We need the left leg of a walking toy, 100,000 a year. Take the hip axis and the leg's middle plane as datum.

- Hip: a 2.5 mm steel pin in a fork 4.2 mm wide, whose cheeks end 3.7 mm below the axis.
- Ankle: a 2 mm grooved pin, 14 mm long, 43 mm below the hip, fixed in the leg. Notches in the bowl's slot and in the shoe's opening let it pass.
- Crank: its shaft lies 20 mm below and 4 mm behind the hip. A 4.5 mm pin on a 3.5 mm throw reaches from 4.8 to 2.0 mm from the middle plane, on the inner side. It is in place when the leg comes up from below.
- Bowl: the leg passes a slot 17.6 mm long and 9.9 mm wide, about 28 mm below the hip. No fingertip may get in beside it.
- Shoe: its opening is 9.3 by 11.3 mm, about 10 mm above the ankle.

A stay hinged 16 mm behind the leg keeps the shoe level. A child may pull the shoe down with 67 N, even at the toe, 26 mm ahead of the ankle, or push the toe back with 67 N.

The crank swings the leg about 10 degrees each way, so at the bowl it moves 5 mm to either side. A leg 6 mm deep and 9 mm wide clears both openings. I mould it in PA6, which is tough and slides on steel. The shank is an H-section with a 1.4 mm web, parted in that web, so no part of it is thick.

Above the bowl it narrows to a flat head 3.6 mm thick for the fork. A lug beside the head holds the crank pin's slot, 4.7 mm wide and open at the top, so that the pin enters as the leg rises. Guards before and behind, 11 mm from the hip line, move with the leg over the bowl's slot. What stays open is about 4 mm wide.

The hip hole is 2.6 mm and runs free; the ankle hole is 1.98 mm and grips. Pulled down at the toe, the shoe tips against the stay, and the leg takes 67 × (26 + 16) / 16 = 176 N. At the hip eye this acts on (6 − 2.6) × 3.6 = 12 mm², under 15 MPa. Pushed back, the leg stops against the crank pin and bends most just under the lug, 16 mm above the ankle: 67 × 16 = 1070 N mm. Its three ribs there, 6 mm deep and together 4 mm thick, have 4 × 6² / 6 = 24 mm³, so they see 45 MPa. Moist PA6 yields at about that: the leg may stay slightly bent, but it would take half as much again to fold it.

The model, in CadQuery:

```python
"""Left leg."""

import math
import cadquery as cq

WALL = 1.5
RIB_DRAFT = 0.6
RUN = 0.2
CLOSE = 0.1
PIN_TIGHT = 0.02
FAR = 60
LEG_WIDE = 9
LEG_DEEP = 6
LEG_FLANGE = 1.3
LEG_WEB = 1.4
LEG_Y = -4
LINK_T = 3.6
HIP_Z = 63
ANKLE_Z = 20
LEG_CRANK_Z = 43
LEG_TOP_Z = 51
THROW = 3.5
LEG_PIN_D = 4.5
LUG_Y, LUG_R, GUARD_Y, GUARD_EDGES = 8.8, 27.2, 11, [(-4.5, 28.1), (1.1, 25.7)]  # about the hip; the front guard's edges are (x, radius)
HIP_PIN_D = 2.5
PIN_D = 2


def leg_slab(x0, x1):
    """All between two sides of the leg, drafted both ways from the parting plane, y = 0."""
    y = GUARD_Y + 1
    draft = y * math.tan(math.radians(RIB_DRAFT))
    points = [(x0, 0), (x0 + draft, -y), (x1 - draft, -y), (x1, 0), (x1 - draft, y), (x0 + draft, y)]
    return cq.Workplane("XY").polyline(points).close().extrude(FAR, both=True)


def make_right_leg():
    """H-section leg about its hip. Inside the bowl it has a flat head, a lug with the crank pin's slot,
    and guards before and behind that move over the bowl's slot and leave a strip about 4 mm wide open on its outer side."""
    long, half, r, top = HIP_Z - ANKLE_Z, LEG_WIDE / 2, LEG_DEEP / 2, LEG_TOP_Z - HIP_Z
    inner, foot, neck = LEG_FLANGE - half, r - long, -LUG_R
    pocket = [(-inner, top - WALL), (-inner, foot), (inner + 0.7, foot), (-0.3, neck), (-0.3, neck + 3), (inner, neck + 3), (inner, top - WALL)]
    notch = [(inner, foot + 3.5), (inner + 1.5, neck), (inner, neck)]
    lug = [(0, top + 0.2), (LUG_Y, top), (LUG_Y, neck + 3.9), (GUARD_Y, neck + 3.3), (GUARD_Y, neck), (0, neck - 1)]
    head = [(-r, r), (r + 0.2, r), (LUG_Y, top), (LUG_Y, top - 0.5), (-r, top - 0.5)]
    (x0, r0), (x1, r1) = GUARD_EDGES
    low0, low1 = (-math.sqrt(radius ** 2 - GUARD_Y ** 2) for radius in (r0, r1))

    bend = r - 0.01
    leg = (
        cq.Workplane("YZ")
        .moveTo(-r, top)
        .lineTo(-r, -long - r + bend)
        .tangentArcPoint((bend, -bend))
        .lineTo(r - bend, -long - r)
        .tangentArcPoint((bend, bend))
        .lineTo(r, top)
        .close()
        .extrude(half, both=True)
    )
    recess = (
        cq.Workplane("XZ")
        .workplane(offset=LEG_WEB / 2)
        .polyline(pocket).close()
        .polyline(notch).close()
        .extrude(LEG_DEEP - LEG_WEB / 2)
    )
    leg = leg.cut(recess).cut(recess.mirror("XZ"))

    flat_head = (
        cq.Workplane("YZ")
        .polyline(head).close()
        .extrude(half, both=True)
        .edges(cq.selectors.NearestToPointSelector((0, -r, r))).fillet(r - 0.01)
        .edges(cq.selectors.NearestToPointSelector((0, r + 0.2, r))).fillet(2.4)
        .intersect(leg_slab(-LINK_T / 2, LINK_T / 2))
    )
    crank_lug = (
        cq.Workplane("YZ")
        .polyline(lug).close()
        .extrude(FAR, both=True)
        .intersect(leg_slab(-half, LINK_T / 2))
        .intersect(cq.Workplane("YZ").circle(LUG_R).extrude(FAR, both=True))
    )
    guard = (
        cq.Workplane("XZ")
        .polyline([(x0 + 0.05, -r0), (x1, -r1), (x1, low1 + 1.2), (x0 + 0.05, low0 + 1.2)]).close()
        .workplane(offset=GUARD_Y)
        .polyline([(x0 + 0.2, low0), (x1 - 0.15, low1), (x1 - 0.15, low1 + 0.9), (x0 + 0.2, low0 + 0.9)]).close()
        .loft(ruled=True)
    )
    leg = leg.union(flat_head).union(crank_lug).union(guard)
    return leg.cut(pin_holes()).cut(crank_slot())


def pin_holes():
    """Hip and ankle."""
    return (
        cq.Workplane("YZ")
        .circle((HIP_PIN_D + CLOSE) / 2)
        .moveTo(0, ANKLE_Z - HIP_Z)
        .circle((PIN_D - PIN_TIGHT) / 2)
        .extrude(LEG_WIDE, both=True)
    )


def crank_slot():
    """The crank pin's slot, which is open at the top."""
    wide, top = (LEG_PIN_D + RUN) / 2, LEG_TOP_Z - HIP_Z
    y0, y1, low = -LEG_Y - wide, wide - LEG_Y, LEG_CRANK_Z - HIP_Z - THROW - wide - 0.2
    bend = wide - 0.01
    return (
        cq.Workplane("YZ", origin=(-LINK_T / 2, 0, 0))
        .moveTo(y0 - 0.8, top + 0.5)
        .lineTo(y0, top - 1)
        .lineTo(y0, low + bend)
        .tangentArcPoint((bend, -bend))
        .lineTo(y1 - bend, low)
        .tangentArcPoint((bend, bend))
        .lineTo(y1, top - 1)
        .lineTo(y1 + 0.8, top + 0.5)
        .close()
        .extrude(-LEG_WIDE)
    )


result = make_right_leg().mirror("YZ")
```
